Up through the middle of a robot's base joint runs a cable bundle about 42 mm thick, which twists as the joint turns. It must be kept apart from the gear oil around it. Take the top of the base's central boss as datum. The boss has a 100 mm bore, 38 deep, over an 88 mm opening. A gear sleeve with a 104 mm bore spins from 21 to 128 mm above the datum. A 100 mm lip seal, fixed in the rotating column, runs from 170 to 182 mm above it at up to 20 rpm. Yearly need: 1,500.

A seal lip needs a round, smooth surface, and at 20 rpm it wears plain steel little. So this is a C45 tube without hardening, turned and then ground where the seal runs and where it is pressed in.

The outside is 100, which suits the seal and leaves 2 mm all round inside the spinning sleeve. The bore is 88, the same as the opening below, so it makes no narrower place for the cables. The wall is 6 mm.

The lower 36 mm is ground 0.08 oversize and pressed into the base, which holds the tube and closes the oil path without screws. A collar of 108, 1.5 thick, lands on the boss and sets the height. From there the tube rises 186 mm and ends 5.5 mm above the seal.

The upper end has to enter the seal. A chamfer of only 0.5 mm would leave an edge 99 across that can catch the lip and cut it, and then gear oil reaches the cables. So the top 5 mm tapers from 100 to 94.5, smooth and with both its edges rounded; the taper starts 0.5 mm above the seal and leaves 3.25 mm of wall at the tip, before the edges are broken.

CAD program (CadQuery, mm):

```python
"""Cable tube. z = 0 is its lower end, 36 below the top of the base's boss; z looks up."""

import cadquery as cq

PRESS = {22: 0.02, 40: 0.03, 60: 0.04, 100: 0.08}  # interference of ground faces up to that diameter
BREAK = 0.5


def tight(d):
    return next(over for limit, over in PRESS.items() if d <= limit)


TUBE_D = 100
TUBE_BORE = 88
SEAT_R = (TUBE_D + tight(TUBE_D)) / 2
SEAT_LENGTH = 36
COLLAR_R = (TUBE_D + 8) / 2
COLLAR_TOP = SEAT_LENGTH + 1.5
LENGTH = COLLAR_TOP + 186
TAPER_TIP, TAPER_LENGTH, TAPER_ROUND = 94.5, 5, 1  # opens the seal's lip; smooth, with both edges rounded

tube = (
    cq.Workplane("XZ")
    .polyline([
        (SEAT_R - BREAK, 0),
        (SEAT_R, BREAK),
        (SEAT_R, SEAT_LENGTH),
        (COLLAR_R - BREAK, SEAT_LENGTH),
        (COLLAR_R, SEAT_LENGTH + BREAK),
        (COLLAR_R, COLLAR_TOP - BREAK),
        (COLLAR_R - BREAK, COLLAR_TOP),
        (TUBE_D / 2, COLLAR_TOP),
        (TUBE_D / 2, LENGTH - TAPER_LENGTH),
        (TAPER_TIP / 2, LENGTH),
        (TUBE_BORE / 2 + BREAK, LENGTH),
        (TUBE_BORE / 2, LENGTH - BREAK),
        (TUBE_BORE / 2, BREAK),
        (TUBE_BORE / 2 + BREAK, 0),
    ])
    .close()
    .revolve(360, (0, 0, 0), (0, 1, 0))
)

# both edges of the seal's taper
tube = (
    tube.edges("%CIRCLE")
    .filter(lambda e: e.Center().z > LENGTH - TAPER_LENGTH - 0.1 and e.radius() > TUBE_BORE / 2 + 2 * BREAK)
    .fillet(TAPER_ROUND)
)

result = tube
```
